Two cameras sit side by side in the tilting head of a drone gimbal. This is the head's body. Datum: the tilt motor's face on its axis; z across the head, x to the rear, y down.
- Open side at z = 9.8, closed by a cover of 27.6 x 21 mm, corners R1, outer edges R2.5 along top and bottom, with four M1.6 screws at x ±11.5, y ±7.5.
- Front face at x = -13.8; far side within z = 48.
- The cameras slide in from the open side on a carrier, held by two M1.6 countersunk screws through the top at x = -4.7, z = 26.5 and 41.1. The carrier's top is at y = -9.5.
- Thermal lens at z = 33.8, in a 16.6 mm ring flush with the face. Its O-ring, 1 mm thick, sits on a 15.5 mm floor, 0.7 to 2 mm behind the face.
- Daylight lens at z = 17.4, 2.3 mm behind the face, seeing 92° across, behind a glass of 8 x 0.5 mm.
- Light; drizzle from ahead; 500 a year.

A milled box of 6061, anodised black, is light and holds both lens openings true to each other. Top, bottom, rear and far walls are 1 mm, and the far side ends at z = 44. Where its R2.5 edges pass the pocket's square inside corners, only 0.4 mm is left; a cutter with a 0.5 mm corner radius leaves 0.6 mm there and still clears the carrier.

The front wall is 2 mm because the O-ring needs a land to seal on. The ring's hole is 17.1 mm, which leaves 0.8 mm for the 1 mm cord, a squeeze of a fifth. A bevel at the mouth leads the cord in without cutting it.

For the daylight lens, the glass drops from the front into a seat 8.1 mm wide and 1.4 mm deep, and is bonded on the ledge round a 7 mm hole. A 120° cone opens the mouth to 10.5 mm for the 92° view; the ledge may still clip its outermost rays.

Corner posts take the cover's screws. Behind their threads, from z = 14.3 to 26.7, they are cut away to save mass. The two top screws are countersunk into the 1 mm wall. The one at z = 26.5 lies flush; the one at z = 41.1 reaches over the rounded edge, where its head stands out by 0.2 mm.

The part in CadQuery (millimetres):

```python
"""Head shell."""

import cadquery as cq

WALL = 1.0
M16 = 1.6
M16_CLEAR = 1.8
M16_CSK = 3.2
M16_CORE = 1.25
M16_MOUTH = 2
HEAD_W, HEAD_H, HEAD_L, HEAD_R, HEAD_END_R = 36.7, 21, 27.6, 2.5, 1
HEAD_SIDE = 7.3
HEAD_SEAM, HEAD_FAR = HEAD_SIDE + HEAD_R, HEAD_SIDE + HEAD_W
HEAD_FACE_WALL, HEAD_CORNER, HEAD_POST_R = 2, 3.1, 1.6
UNDERCUT_FROM, UNDERCUT_TO, UNDERCUT_R = 14.3, 26.7, 4  # the posts are cut away behind their threads
HEAD_SCREWS, HEAD_TAPPED, HEAD_DRILLED = (23, 15), 3.1, 3.7
DAY_Z, THERMAL_Z = 17.4, 33.8
DAY_HOLE, DAY_CONE, DAY_CONE_ANGLE = 7, 10.5, 120
PANE_D = 8
PANE_PLAY = 0.1
PANE_SEAT = 1.4
RING_D = 16.6
RING_PLAY = 0.5
RING_BEVEL_D = 18.6
TOP_SCREW_X, TOP_SCREW_PITCH = -4.7, 14.6
CARRIER_X = -2.9
BARREL_L = 7.5
RING_LIP = HEAD_L / 2 + CARRIER_X - BARREL_L
RING_HOLE_DEEP = RING_LIP + 2.1
HEAD_FRONT = cq.Plane(origin=(-HEAD_L / 2, 0, 0), xDir=(0, 0, 1), normal=(-1, 0, 0))
SEAM_FACE = cq.Plane(origin=(0, 0, HEAD_SEAM), xDir=(1, 0, 0), normal=(0, 0, -1))


def corners(size):
    return [(i * size[0] / 2, j * size[1] / 2) for i, j in ((-1, -1), (1, -1), (1, 1), (-1, 1))]


TOP_SCREWS = [THERMAL_Z - TOP_SCREW_PITCH / 2, THERMAL_Z + TOP_SCREW_PITCH / 2]


def tapped_hole(body, points, tapped, drilled):
    """An M1.6 thread with its chamfer, and the drilled hole under it."""
    return (
        body.pushPoints(points)
        .cskHole(M16, M16_MOUTH, 90, depth=tapped)
        .pushPoints(points)
        .hole(M16_CORE, drilled)
    )


def head_skin():
    return (
        cq.Workplane("XY", origin=(0, 0, HEAD_SEAM))
        .box(HEAD_L, HEAD_H, HEAD_FAR - HEAD_SEAM, centered=(True, True, False))
        .edges("|X and >Z")
        .fillet(HEAD_R)
        .faces("<X or >X")
        .edges("not <Z")
        .fillet(HEAD_END_R)
    )


def head_room():
    """The inside of the head, with a screw post in each corner."""
    # the path of a cutter of radius HEAD_CORNER, kept clear of the walls and posts
    path = (
        cq.Sketch()
        .push([((HEAD_FACE_WALL - WALL) / 2, 0)])
        .rect(HEAD_L - HEAD_FACE_WALL - WALL - 2 * HEAD_CORNER, HEAD_H - 2 * WALL - 2 * HEAD_CORNER)
        .reset()
        .push(corners(HEAD_SCREWS))
        .circle(HEAD_POST_R + HEAD_CORNER, mode="s")
        .reset()
        .wires()
        .val()
    )
    outline = path.offset2D(HEAD_CORNER)
    return cq.Workplane("XY").newObject(outline).toPending().extrude(HEAD_FAR - WALL)


undercut = (
    cq.Workplane("XY", origin=((HEAD_FACE_WALL - WALL) / 2, 0, UNDERCUT_FROM))
    .box(
        HEAD_L - HEAD_FACE_WALL - WALL,
        HEAD_H - 2 * WALL,
        UNDERCUT_TO - UNDERCUT_FROM,
        centered=(True, True, False),
    )
    .edges("|Z")
    .fillet(UNDERCUT_R)
)

shell = head_skin().cut(head_room()).cut(undercut)
shell = tapped_hole(
    shell.copyWorkplane(cq.Workplane(SEAM_FACE)), corners(HEAD_SCREWS), HEAD_TAPPED, HEAD_DRILLED
)
shell = (
    shell.copyWorkplane(cq.Workplane(HEAD_FRONT))
    .pushPoints([(THERMAL_Z, 0)])
    .cskHole(RING_D + RING_PLAY, RING_BEVEL_D, 90, depth=RING_HOLE_DEEP)
    .pushPoints([(DAY_Z, 0)])
    .cskHole(DAY_HOLE, DAY_CONE, DAY_CONE_ANGLE, depth=2 * HEAD_FACE_WALL)
    .pushPoints([(DAY_Z, 0)])
    .hole(PANE_D + PANE_PLAY, PANE_SEAT)
)
shell = (
    shell.copyWorkplane(cq.Workplane("XZ", origin=(0, -HEAD_H / 2, 0)))
    .pushPoints([(TOP_SCREW_X, z) for z in TOP_SCREWS])
    .cskHole(M16_CLEAR, M16_CSK, 90, depth=WALL)
)

result = shell
```
